This is the tube-side half of a ring-type universal joint, at the foot of a telescoping shaft. All sizes are from the joint's centre.
- Torque 12 N m. The shaft leans up to 42°, and nothing may touch.
- Joint ring: 60 outside, 18 thick, edges broken by 1.5. Two trunnions on one diameter enter it from this part. Each has an M10 × 1 thread between radius 32 and 38.8, and a head 14 in diameter outside that.
- The opposite half, turned 90°, is a cup 64 inside and 82 outside, with its rim 28.5 and its floor 35 beyond the centre.
- Shaft tube: carbon, 65 outside, starting 41 from the centre.
- A second shaft with a 22 mm joint runs through the middle.
- A foam buffer, 58 outside and 30 inside, lies at the tube's foot and takes the telescope's closing blow.
- 60 a year, dry hall.

The ring's corners sweep a radius of √(30² + 7.5²) = 30.9. A cup bored 64 clears them by 1.1 mm, and a floor at 35 clears them by 4.

I turn cup and socket in one piece of 7075, then mill the cup away to two prongs, 22 wide and 9 thick. Their tips taper from 82 to 76 across, so that they pass the opposite half's rim and floor as the shaft leans. The roots have 8 mm fillets. Spot faces 14.5 in diameter seat the trunnions' heads.

The floor is 6 thick, with a 30 mm hole for the inner shaft; the rest of it backs the buffer. The socket holds 32 mm of the tube. Its 6,500 mm² of bond carries 12 N m at under 0.1 MPa. Outside, it tapers from 82 to 74 to save weight.

CAD program (OpenSCAD, mm):

```openscad
// Lower fork.

$fn = 96;
eps = 0.01;

LEAD_IN = 0.5;
BOND = 0.2;  // glue gap on the diameter
CUP_D = 82;
CUP_BORE = 64;
PRONG_R = 11;
CUP_RIM = 28.5;
CUP_FLOOR = 35;
CUP_BASE = 41;
CUP_HOLE = 30;
// the tips taper, and pass the other fork's rim and floor at every lean up to 42 degrees
PRONG_TIP = 76;
PRONG_TAPER = 4;
TRUNNION_AT = 38.8;
TRUNNION_HEAD = [14, 1.5];
TRUNNION_THREAD = 10;
SHELL_D = 65;
SOCKET_TOP = 73;
SOCKET_D = 74;

// [radius, z] round a turned section, from corners [diameter, z] or [diameter, z, chamfer].
function half_section(corners) =
    let (n = len(corners), spots = [for (c = corners) [c[0] / 2, c[1]]])
    [for (k = [0 : n - 1])
        let (
            spot = spots[k],
            beside = len(corners[k]) > 2 ? [spots[(k + n - 1) % n], spots[(k + 1) % n]] : []
        )
        each len(beside) > 0
            ? [for (other = beside) spot + (other - spot) / norm(other - spot) * corners[k][2]]
            : [spot]
    ];

// Section of a cardan fork about its centre: the cup, then the corners behind it.
function cup(back) = half_section(concat([
    [CUP_BORE, CUP_FLOOR],
    [CUP_BORE, -PRONG_R - 1],
    [PRONG_TIP, -PRONG_R - 1],
    [CUP_D, -PRONG_TAPER]
], back));

module waste() {
    offset(r = 8) offset(delta = -8)
        difference() {
            translate([-(CUP_D + 20) / 2, CUP_RIM - CUP_D])
                square([CUP_D + 20, CUP_D]);
            hull() {
                circle(r = PRONG_R);
                translate([0, 2 * CUP_RIM]) circle(r = PRONG_R);
            }
        }
    circle(d = TRUNNION_THREAD);
}

// Cuts a cup down to two prongs on the x axis, tapped for the trunnions.
module prongs() {
    difference() {
        children();
        rotate([90, 0, 90])
            linear_extrude(height = 2 * CUP_D, center = true)
                waste();
        for (a = [0, 180])
            rotate([0, 0, a])
                translate([TRUNNION_AT, 0, 0])
                    rotate([0, 90, 0])
                        cylinder(d = TRUNNION_HEAD[0] + 0.5, h = CUP_D / 2 - TRUNNION_AT + eps);
    }
}

SHELL_SEAT = SHELL_D + BOND;
LOWER_FORK = cup([
    [CUP_D, CUP_BASE],
    [SOCKET_D, SOCKET_TOP, 1],
    [SHELL_SEAT, SOCKET_TOP, LEAD_IN],
    [SHELL_SEAT, CUP_BASE],
    [CUP_HOLE, CUP_BASE],
    [CUP_HOLE, CUP_FLOOR]
]);

prongs()
    rotate_extrude($fn = 192)
        polygon(LOWER_FORK);
```
